A removable hatch closes the belly of a small unmanned aircraft, and this part gives it a ledge to lie on, flush with the 1.5 mm skin around it. Measure aft from the rear face of the front bulkhead and sideways from the centreline. The skin's opening runs from 10.4 to 451.6 mm and 72.6 mm to each side; the hatch is 1.5 mm thick, 0.6 mm smaller all round and held by four M4 screws at 26 and 436 mm, 45 mm to each side, in nuts with 16 mm flanges. A rear bulkhead stands at 462 mm and side frames at 82 mm. A payload plate 116 mm square, centred at 104 mm, must pass through, as must two hatch stiffeners at 45 mm to each side, from 45 to 417 mm. Air suction pulls on the hatch with about 30 N. Oil and gasoline reach the area; 60 a year.

The ledge has to follow a belly that rises about 6 mm from the centreline to its edges, so I lay it up in cloth and epoxy on a mould of that curve, 1.5 mm thick like the skin. Bonded inside with a 0.15 mm glue line, it lies 1.65 mm deep and puts the 1.5 mm hatch flush to within 0.15 mm.

The sheet measures 162 × 458 mm. That gives 8.4 mm of bond on the skin all round and stays 1 mm clear of the side frames and 2 mm clear of the bulkheads.

The opening is 124 × 380 mm with 8 mm corners. The payload plate passes with 4 mm on each side. The ledge under the hatch is 10 mm wide along the sides, where nothing is screwed, and 30 mm at the ends, where the nuts' flanges need the room. The four screw holes are 4.5 mm. One closed frame keeps the cut skin in shape while the hatch is off.

CAD program (build123d, mm):

```python
"""Belly sill.

x runs sideways from the centreline, y aft and z up from the propeller's axis.
The rear face of the front bulkhead, from which the brief measures, lies at y = 914.
"""

import math
from bisect import bisect
from collections import namedtuple
from functools import cache
from build123d import *

GLUE = 0.15  # bond line under a skin
Layup = namedtuple("Layup", "thickness outside inside core")
SHELL_LAYUP = Layup(1.5, "carbon twill 200 g/m2", "carbon 160 g/m2 at 45 degrees", 1)  # the skin's; only its thickness is used here
SHELL = SHELL_LAYUP.thickness
RIDGE = 2  # degrees by which deck and belly fall from the seam: the draft
BILGE = 4.5  # fullness of the lower corners
HULL = ((96, 87, -44, 45, 4.5), (114, 97, -55, 53, 4.5), (140, 103, -68, 62, 4.5), (200, 110, -94, 81, 4.5),
        (312, 121, -122, 106, 4.5), (420, 129, -129, 126, 5), (590, 135, -134, 157, 5.5), (700, 135, -137, 173, 7),
        (800, 135, -139, 179, 7.5), (920, 135, -142, 174, 7.5), (1060, 135, -144, 161, 7), (1230, 134, -146, 149, 6),
        (1400, 130, -140, 135, 5.5), (1600, 118, -100, 114, 5), (1800, 101, -52, 87, 4.5), (1930, 86, -22, 65, 4.5),
        (1970, 75, -11, 56, 4.5), (2000, 50, 4, 41, 4.5))
SILL_DEPTH = SHELL + GLUE
Cut = namedtuple("Cut", "half y0 y1 corner")
BELLY_WAY = Cut(62, 955, 1335, 8)
BELLY_SILL = Cut(81, 916, 1374, 0)
BELLY_SCREWS = [(x, y) for y in (940, 1350) for x in (45, -45)]


def stand(origin, z_dir, x_dir=None):
    return Location(Plane(origin, x_dir=x_dir, z_dir=z_dir))


def tan(angle):
    return math.tan(math.radians(angle))


def steps(a, b, count):
    return [a + (b - a) * k / count for k in range(count + 1)]


def rod(d, z0, z1, place=Location()):
    return place * Solid.make_cylinder(d / 2, z1 - z0, Plane.XY.offset(z0))


def block(x0, x1, y0, y1, z0, z1, corner=0, along=Axis.Z):
    box = Solid.make_box(x1 - x0, y1 - y0, z1 - z0, Plane((x0, y0, z0)))
    return box.fillet(corner, box.edges().filter_by(along) if along else box.edges()) if corner else box


def prism(cut, side, grow=0):
    """An outline in plan, drawn up through the deck (side 1) or down through the belly (-1)."""
    z0, z1 = sorted((side * 60, side * 220))
    return block(-cut.half - grow, cut.half + grow, cut.y0 - grow, cut.y1 + grow, z0, z1, cut.corner + grow)


def curve(points):
    return Edge.make_spline([Vector(p) for p in points], parameters=list(range(len(points))))


def closed(first, second):
    """The outline between two runs of edges that go the same way."""
    ends = ((first[0] @ 0, second[0] @ 0), (first[-1] @ 1, second[-1] @ 1))
    start, end = ([Edge.make_line(a, b)] if (a - b).length > 1e-4 else [] for a, b in ends)
    return Wire([*first, *end, *second[::-1], *start])


@cache
def hull_row(y):
    """Half width, belly, deck and fullness at y, on curves that never overshoot the rows."""
    k = min(max(bisect([r[0] for r in HULL], y) - 1, 0), len(HULL) - 2)

    def slope(j, i):
        p, q = ((HULL[n + 1][i] - HULL[n][i]) / (HULL[n + 1][0] - HULL[n][0]) for n in (max(j - 1, 0), min(j, len(HULL) - 2)))
        return 2 * p * q / (p + q) if p * q > 0 else 0

    h = HULL[k + 1][0] - HULL[k][0]
    t = (y - HULL[k][0]) / h
    return [(1 - t) ** 2 * ((1 + 2 * t) * HULL[k][i] + t * h * slope(k, i))
            + t * t * ((3 - 2 * t) * HULL[k + 1][i] + (t - 1) * h * slope(k + 1, i)) for i in range(1, 5)]


def hull_z(x, y, side=1, depth=0):
    """Height of the deck (side 1) or the belly (-1)."""
    half, low, high, full = hull_row(y)
    power = full if side > 0 else BILGE
    z = (low + high) / 2 + side * (1 - abs(x / half) ** power) ** (1 / power) * ((high - low) / 2 - abs(x) * tan(RIDGE))
    return z - depth / deck_normal(x, y, side).Z if depth else z


def deck_normal(x, y, side):
    along_x, along_y = (hull_z(x + dx, y + dy, side) - hull_z(x - dx, y - dy, side) for dx, dy in ((0.5, 0), (0, 0.5)))
    return Vector(-along_x, -along_y, 1).normalized() * side


def on_deck(x, y, side=1):
    return stand((x, y, hull_z(x, y, side)), deck_normal(x, y, side))


def deck_line(half, y, side, depth):
    return [curve([(x, y, hull_z(x, y, side, depth)) for x in steps(a, b, 8)]) for a, b in ((-half, 0), (0, half))]


def deck_sheet(cut, side, depth, spare=0):
    """A piece of deck or belly, one shell thick."""
    stations = steps(cut.y0 - spare, cut.y1 + spare, round((cut.y1 - cut.y0) / 20))
    return Solid.make_loft([closed(*(deck_line(cut.half + spare, y, side, d) for d in (depth, depth + SHELL))) for y in stations])


cut = BELLY_SILL
side = -1
depth = SILL_DEPTH
screws = BELLY_SCREWS
openings = [prism(BELLY_WAY, -1)]

with BuildPart() as part:
    add(deck_sheet(cut, side, depth, 2 * bool(cut.corner)))
    if cut.corner:
        add(prism(cut, side), mode=Mode.INTERSECT)
    add([*openings, *(rod(4.5, -8, 3, on_deck(x, y, side)) for x, y in screws)], mode=Mode.SUBTRACT)

result = part.part
```
